A spray drone's frame needs a beam that ties its two side rails together at the front and leads the arm cables through. Datum: the beam's middle, x sideways, y to the tail, z up.

- The rails' seats lie at x ±133. Each is a pocket 66.7 mm high.
- At each end, four M6 screws at y ±19, z ±19 reach 13 mm past the seat.
- Each rail has a 27 mm cable bore at y -4, z 0.
- Cables enter through bushes for 27 mm holes: in front at x ±24 and ±56, at the back at x ±116, all at z 0.
- A sheet-metal deck is screwed to the front with four M4 at x ±95, z ±19.
- Each arm's 280 N of lift bends the beam with 162 N·m and pulls 2.1 kN on a screw.
- Outdoors, with pesticide and fertiliser.
- 20,000 a year.

The beam has the same section from end to end and needs screw holes along its length, so I extrude it in 6061-T6, saw it to 266 mm and anodise it against fertiliser. Four ports run through the profile at the screws' places. They are extruded solid round a 5 mm hole and tapped M6, 17 mm deep, at both ends, so no end plates are needed.

The section is 66 mm high, to drop into the 66.7 mm seats, and 56 mm deep. Top and bottom are 4.5 mm thick and carry the bending: 162 N·m over 61.5 mm is 2.6 kN, or about 10 MPa. Strength therefore doesn't set the size; the cables do. The port blocks leave 28 mm between them, just enough for the 27 mm holes, which go through the 3 mm side walls only. The deck's M4 threads run through the front wall into the port blocks, which gives 6.5 mm of thread in front of the port's hole; 3 mm of wall alone would hold little.

CAD program (CadQuery, mm):

```python
"""Front member."""

import cadquery as cq

SIDES = (1, -1)
MEMBER_W = 56
MEMBER_H = 66
MEMBER_WALL = 3
MEMBER_FLANGE = 4.5
PORT, PORT_BOSS = 19, 5  # screw ports, from the middle of the section
RAIL_X = 139
RAIL_T = 14
RAIL_SEAT = 1
MEMBER_END = RAIL_X - RAIL_T / 2 + RAIL_SEAT
PORT_D = 27  # every cable hole; its bush leaves 24, so that an XT90 plug passes
FRONT_PORTS = (56, 24)  # to a front arm and a rear arm
SIDE_PORT = 116
DECK_SCREW = 95
CORE = {3: 2.5, 4: 3.3, 5: 4.2, 6: 5, 8: 6.8, 10: 8.5, 12: 10.2}
PORT_THREAD = 17


def about_y(half):
    return half + [(-y, z) for y, z in half[::-1]]


def member_room():
    wall, near, far = MEMBER_W / 2 - MEMBER_WALL, PORT - PORT_BOSS, PORT + PORT_BOSS
    quarter = [(wall, near), (near, near), (near, far), (wall, far), (wall, MEMBER_H / 2 - MEMBER_FLANGE)]
    points = about_y([(y, -z) for y, z in quarter[::-1]] + quarter)
    return (
        cq.Workplane("YZ")
        .polyline(points)
        .close()
        .extrude(MEMBER_END, both=True)
        .edges("|X")
        .filter(lambda e: abs(e.Center().y) < PORT)
        .fillet(3)
        .edges("|X")
        .filter(lambda e: abs(e.Center().y) > wall - 0.1)
        .fillet(1)
    )


def screw_ports(x, d, length):
    return (
        cq.Workplane("YZ", origin=(x, 0, 0))
        .rarray(2 * PORT, 2 * PORT, 2, 2)
        .circle(d / 2)
        .extrude(length)
    )


def make_front_member():
    rib = MEMBER_W / 2 - PORT + PORT_BOSS
    front = cq.Workplane("XZ", origin=(0, -MEMBER_W / 2, 0))
    back = cq.Workplane("XZ", origin=(0, MEMBER_W / 2, 0))

    arm_ports = (
        front.pushPoints([(s * x, 0) for x in FRONT_PORTS for s in SIDES])
        .circle(PORT_D / 2)
        .extrude(-(MEMBER_WALL + 1))
    )
    side_ports = (
        back.pushPoints([(s * SIDE_PORT, 0) for s in SIDES])
        .circle(PORT_D / 2)
        .extrude(MEMBER_WALL + 1)
    )
    deck_screws = front.rarray(2 * DECK_SCREW, 2 * PORT, 2, 2).circle(4 / 2).extrude(-rib)

    return (
        cq.Workplane("XY")
        .box(2 * MEMBER_END, MEMBER_W, MEMBER_H)
        .edges("|X")
        .fillet(2)
        .cut(member_room())
        .cut(screw_ports(-MEMBER_END, CORE[6], 2 * MEMBER_END))
        .cut(screw_ports(-MEMBER_END, 6, PORT_THREAD))
        .cut(screw_ports(MEMBER_END, 6, -PORT_THREAD))
        .cut(arm_ports)
        .cut(side_ports)
        .cut(deck_screws)
    )


result = make_front_member()
```
